This carrier holds the bearings of a bevel pinion's shaft and the motor below it, in a robot's elbow housing. Datum: the housing's lower face, heights upward.

- Housing bore: Ø62 up to 52, then Ø60 up to 94. Above is gear oil, which must stay there.
- Motor: its face at −14, 90 square, Ø80 spigot 3 high, four M6 screws on Ø100 that go on into the housing.
- A 0.5 mm shim under the housing's face sets the gear mesh.
- The motor's earth wire also earths the housing, through the carrier's flange and the steel shim.
- Two 6004 bearings (42 outside) fill 54 to 78. A lid with a Ø42 spigot holds them from above, by four M3 screws on Ø50.
- A Ø40 coupling turns between −1 and 49. Its upper clamp screw is reached from the side, through a hole in the housing at 43, 14.5 off the axis.

The shaft runs at up to 5,300 rpm and 8 Nm. Oil that gets past the lid's seal must run off and show outside.

Everything here is round and concentric except the motor's flange, so the carrier is turned from 6061-T6, then milled to a 92 mm square and black anodised. The flange's seats for the motor and the shim are masked and stay bare, since anodising would insulate the housing from the motor's earth. Aluminium is enough for 8 Nm and keeps weight off the elbow.

The flange is 13.5 mm thick, which with the shim puts the motor's face at −14. Above it a 59.97 mm spigot slides in the housing's Ø60 bore. The Ø42 bearing bore leaves 9 mm of wall, enough for the M3 threads, and a shoulder narrowed to Ø36 carries the outer rings. The bore below is Ø46, 3 mm clear of the coupling.

An O-ring groove at 62 seals in the Ø60 part of the housing. A 9 mm hole at 43, 14.5 off the axis, lets the key reach the clamp screw. A 3 mm weep hole runs from the motor's recess out through the flange, so leaked oil shows there.

The model, in CadQuery:

```python
"""Bevel cartridge. z = 0 is the motor's face, 14 below the housing's lower face, and z points up: a height in the brief is z - 14."""

import math
import cadquery as cq

POINT = 0.5 / math.tan(math.radians(70))  # length of a 140 degree drill point, in diameters
LEAD_IN = 0.5
SLIP = 0.03

NECK_FACE = -16
CARTRIDGE_D = 60
MOTOR4_CIRCLE = 100
MOTOR4_ACROSS = 116  # over the corners
MOTOR4_SPIGOT = 80
CLAMP_OFFSET = 14.5
CLAMP_UP = 43

GROOVE_WIDTH = 1.36  # of an O-ring's groove, in cords; each is 2 deep, and squeezes its cord by a fifth
BEARING_D, BEARING_WIDTH = 42, 12  # 6004

SHIM_T = 0.5
CARTRIDGE_FLANGE = 13.5
CARTRIDGE_SIDE = 92
CARTRIDGE_Z = NECK_FACE - SHIM_T - CARTRIDGE_FLANGE
CARTRIDGE_TOP = 94
BEARING_TOP = CARTRIDGE_TOP - 2
CARTRIDGE_SEAT = BEARING_TOP - 2 * BEARING_WIDTH
CLAMP_Z = NECK_FACE + CLAMP_UP - CARTRIDGE_Z
CARTRIDGE_SEAL = (CARTRIDGE_D - 4, 2.5, 76)  # O-ring: bore, cord, z

# Turned body, with its square outside corners chamfered
flange_r = MOTOR4_ACROSS / 2 + 1
body_r = (CARTRIDGE_D - SLIP) / 2
spigot_r = MOTOR4_SPIGOT / 2
bearing_r = BEARING_D / 2
c = LEAD_IN
cartridge = (
    cq.Workplane("XZ")
    .polyline([
        (spigot_r + c, 0),
        (flange_r - c, 0), (flange_r, c),
        (flange_r, CARTRIDGE_FLANGE - c), (flange_r - c, CARTRIDGE_FLANGE),
        (body_r, CARTRIDGE_FLANGE),
        (body_r, CARTRIDGE_TOP - c), (body_r - c, CARTRIDGE_TOP),
        (bearing_r + c, CARTRIDGE_TOP), (bearing_r, CARTRIDGE_TOP - c),
        (bearing_r, CARTRIDGE_SEAT),
        (18 + c, CARTRIDGE_SEAT), (18, CARTRIDGE_SEAT - c),
        (18, CARTRIDGE_SEAT - 4 + c), (18 + c, CARTRIDGE_SEAT - 4),
        (23, CARTRIDGE_SEAT - 4),
        (23, 7 + c), (23 + c, 7),
        (spigot_r, 7),
        (spigot_r, c),
    ])
    .close()
    .revolve(360, (0, 0, 0), (0, 1, 0))
)

# Square flange
cartridge = cartridge.intersect(cq.Workplane("XY").box(CARTRIDGE_SIDE, CARTRIDGE_SIDE, 3 * CARTRIDGE_TOP))

# Clearance holes for the motor's M6 screws
cartridge = cartridge.cut(
    cq.Workplane("XY").polarArray(MOTOR4_CIRCLE / 2, 45, 360, 4).circle(6.6 / 2).extrude(CARTRIDGE_FLANGE)
)

# M3 threads in the top, 8 deep
tap = (
    cq.Workplane("XZ")
    .polyline([(0, 0), (1.5, 0), (1.5, -8), (1.25, -8), (1.25, -9.5), (0, -9.5 - POINT * 2.5)])
    .close()
    .revolve(360, (0, 0, 0), (0, 1, 0))
    .val()
)
cartridge = cartridge.cut(
    cq.Workplane("XY", origin=(0, 0, CARTRIDGE_TOP))
    .polarArray(50 / 2, 45, 360, 4)
    .eachpoint(lambda loc: tap.moved(loc), True)
)

# for the key; and a weep hole, by which oil that passes the seal runs off and shows
cartridge = cartridge.cut(
    cq.Workplane("YZ", origin=(CARTRIDGE_D / 2, -CLAMP_OFFSET, CLAMP_Z)).circle(9 / 2).extrude(-19)
).cut(
    cq.Workplane("YZ", origin=(CARTRIDGE_SIDE / 2, 0, 5)).circle(3 / 2).extrude(-7)
)

# O-ring groove
bore, cord, seal_z = CARTRIDGE_SEAL
cartridge = cartridge.cut(
    cq.Workplane("XY", origin=(0, 0, seal_z - GROOVE_WIDTH * cord / 2))
    .circle(bore / 2 + 5)
    .circle(bore / 2)
    .extrude(GROOVE_WIDTH * cord)
)

result = cartridge
```
